- Job: centres, drives and holds a propeller on a drone motor that turns anticlockwise, seen from above.
- Datum: the top face of the motor's bell, on its axis.
- Motor: a flat face 30 mm in diameter, a centring recess 8.04 mm wide and 1.2 deep, and four M2.5 threads on a 24 mm circle for low-headed screws (head 4.7 across, 1.4 high).
- Propeller: hub 19 mm across and 4.5 thick, bore 6.05 mm, with two 3.1 mm holes 12 mm apart.
- On top: a 1 mm washer and an M6 nut with 9.5 mm of thread.
- Duty: 0.57 N m and 26 N of lift at 6,300 rpm. The nut may not work loose.
- Crews change propellers with hand tools.
- 450 a year.

Everything lies round one axis, so the piece is turned from 6061-T6 and then drilled. An 8 mm spigot, 1 mm high, centres it in the bell. The flange is 30 mm across and 2 mm thick, with four 2.9 mm holes.

The propeller sits on an 18 mm seat, 4 mm above the bell, which puts it 0.6 mm over the screw heads. The 6 mm stud rises 12.5 mm from there. Its lower 3.5 mm is plain and centres the bore. After propeller and washer, 7 mm enters the nut.

The torque goes through two pressed 3 mm pins: 0.57 N m over 12 mm is 48 N each. Their holes are 0.02 mm tight.

The thread is right-handed, so an anticlockwise start tightens the nut. A 2 mm blind hole in the stud's side takes a nylon pellet that drags on the nut's thread.

CAD program (CadQuery, mm):

```python
"""Prop adapter RH."""

import cadquery as cq

CLEAR = {2: 2.4, 2.5: 2.9, 3: 3.4}
ADAPTER_D, ADAPTER_T, ADAPTER_PCD, SEAT_D, SEAT_H = 30, 2, 24, 18, 4
SPIGOT_D = 8
SPIGOT_H = 1
STUD_D = 6
STUD_L = 12.5
PELLET_D = 2
PELLET_Z = 13.5
PELLET_SEAT = 0.5
PIN_D = 3
PIN_R = 6
PIN_PRESS = 0.02

DRIVE_PINS = [(s * PIN_R, 0) for s in (1, -1)]

pellet_bore = (
    cq.Workplane("XZ", origin=(0, PELLET_SEAT, PELLET_Z))
    .circle(PELLET_D / 2)
    .extrude(-STUD_D)
)

adapter = (
    cq.Workplane("XY")
    .circle(SPIGOT_D / 2)
    .extrude(-SPIGOT_H)
    .union(cq.Workplane("XY").circle(ADAPTER_D / 2).extrude(ADAPTER_T))
    .union(cq.Workplane("XY").circle(SEAT_D / 2).extrude(SEAT_H))
    .union(cq.Workplane("XY").circle(STUD_D / 2).extrude(SEAT_H + STUD_L))
    .faces(">Z")
    .edges()
    .chamfer(0.7)
    .faces("<Z")
    .edges()
    .chamfer(0.3)
    .faces(">Z")
    .workplane(origin=(0, 0, 0))
    .polarArray(ADAPTER_PCD / 2, 45, 360, 4)
    .hole(CLEAR[2.5])
    .faces(">Z")
    .workplane(origin=(0, 0, 0))
    .pushPoints(DRIVE_PINS)
    .hole(PIN_D - PIN_PRESS)
    .cut(pellet_bore)
)

result = adapter
```
